- A nut that a fitter turns by hand to raise or lower one corner of a heavy machine.
- Datum: its own underside, on the axis.
- It runs on an M48 x 2 spindle. The spindle's tip is 42 mm up in use, and 58 mm up when the corner is let down.
- When let down, it sinks 16 mm into a well 126 mm across, round a plain core of 49 mm.
- The machine's ledge lies 74 mm above the datum in use. A needle thrust bearing, 35 x 52 x 6.5 mm, goes between.
- An M16 stud passes along the axis.
- A thin cover is held on the outward side by two M4 screws 52 mm apart.
- Load while turning: 17 kN. Dry room; 48 needed yearly.

Turning under 17 kN is the hard part. At a friction of 0.15 the thread needs about 17 kN x 23.5 mm x 0.19 = 76 N m, so I give the body two 20 mm sockets for a tommy bar; a 500 mm bar then takes 150 N.

It is turned from S235, 122 mm across and 73 mm high, and zinc plated. The bearing sits 5.5 mm deep in the top and stands 1 mm proud, so only the bearing touches the ledge.

A 50 mm counterbore, 16 mm deep, clears the spindle's core when the corner is let down. The thread above it is 36.5 mm long, of which 23.5 mm engage in use. The 9 mm roof between bore and bearing is sheared at 17,000 / (π x 48.5 x 9) = 12 MPa.

A flat milled 50 mm from the axis takes the cover.

The part in CadQuery (millimetres):

```python
"""Foot body. A tommy bar turns it; one of its two sockets lies under the cover."""

import cadquery as cq

PITCH = {3: 0.5, 4: 0.7, 5: 0.8, 6: 1, 8: 1.25, 10: 1.5, 12: 1.75, 16: 2, 20: 2.5}
CLEARANCE = {3: 3.4, 4: 4.5, 5: 5.5, 6: 6.6, 8: 9, 10: 11, 12: 13.5, 16: 17.5}
LEAD_IN = 1
SOLE_Z = 110
FLOOR_T = 2
FOOT_PAD_T = 4
FOOT_T = 30
FOOT_BODY_D = 122
FOOT_FLAT = 50
FOOT_Z = FLOOR_T + FOOT_PAD_T
FOOT_DROP = 16
THRUST_BEARING, THRUST_SINK = (35, 52, 6.5), 5.5  # between body and ledge
FOOT_BODY_H = SOLE_Z - FOOT_Z - FOOT_T - THRUST_BEARING[2] + THRUST_SINK
FOOT_COVER_HOLES = [(-26, 0), (26, 0)]
JACK_M = 48
JACK_H = 42
JACK_RELIEF = 5
TOMMY_BAR = (20, 20)
JACK_THREAD = (FOOT_DROP + LEAD_IN, JACK_H + FOOT_DROP + 0.5 - JACK_RELIEF)  # in the body, from its underside


def tap(workplane, places, m, depth):
    """Blind tapped holes, drilled three pitches deeper than the thread."""
    return workplane.pushPoints(places).cboreHole(round(m - PITCH[m], 1), m, depth, depth + 3 * PITCH[m])


edge = 1
radius = FOOT_BODY_D / 2
bearing_r = (THRUST_BEARING[1] + 0.5) / 2
clearance_r = CLEARANCE[16] / 2
relief_r = (JACK_M + 0.5) / 2
relief_top = JACK_THREAD[1] + JACK_RELIEF

# An outline (radius, z), revolved about z.
profile = [
    (JACK_M / 2 + LEAD_IN, 0),
    (radius - edge, 0),
    (radius, edge),
    (radius, FOOT_BODY_H - edge),
    (radius - edge, FOOT_BODY_H),
    (bearing_r, FOOT_BODY_H),
    (bearing_r, FOOT_BODY_H - THRUST_SINK),
    (clearance_r, FOOT_BODY_H - THRUST_SINK),
    (clearance_r, relief_top),
    (relief_r, relief_top),
    (relief_r, JACK_THREAD[1]),
    (JACK_M / 2, JACK_THREAD[1]),
    (JACK_M / 2, JACK_THREAD[0]),
    (JACK_M / 2 + LEAD_IN, FOOT_DROP),
]
body = cq.Workplane("XZ").polyline(profile).close().revolve(360, (0, 0), (0, 1))

beyond_flat = (
    cq.Workplane("XY", origin=(FOOT_FLAT, 0, 0))
    .box(FOOT_BODY_D - FOOT_FLAT, FOOT_BODY_D, FOOT_BODY_H, centered=(False, True, False))
)
body = body.cut(beyond_flat)

front = cq.Workplane("YZ", origin=(FOOT_FLAT, 0, FOOT_BODY_H / 2))
back = cq.Workplane("YZ", origin=(-FOOT_BODY_D / 2, 0, FOOT_BODY_H / 2))

body = tap(body.copyWorkplane(front), FOOT_COVER_HOLES, 4, 8)

socket_d, socket_depth = TOMMY_BAR
body = body.copyWorkplane(front).circle(socket_d / 2).cutBlind(-socket_depth)
body = body.copyWorkplane(back).circle(socket_d / 2).cutBlind(socket_depth)

result = body
```
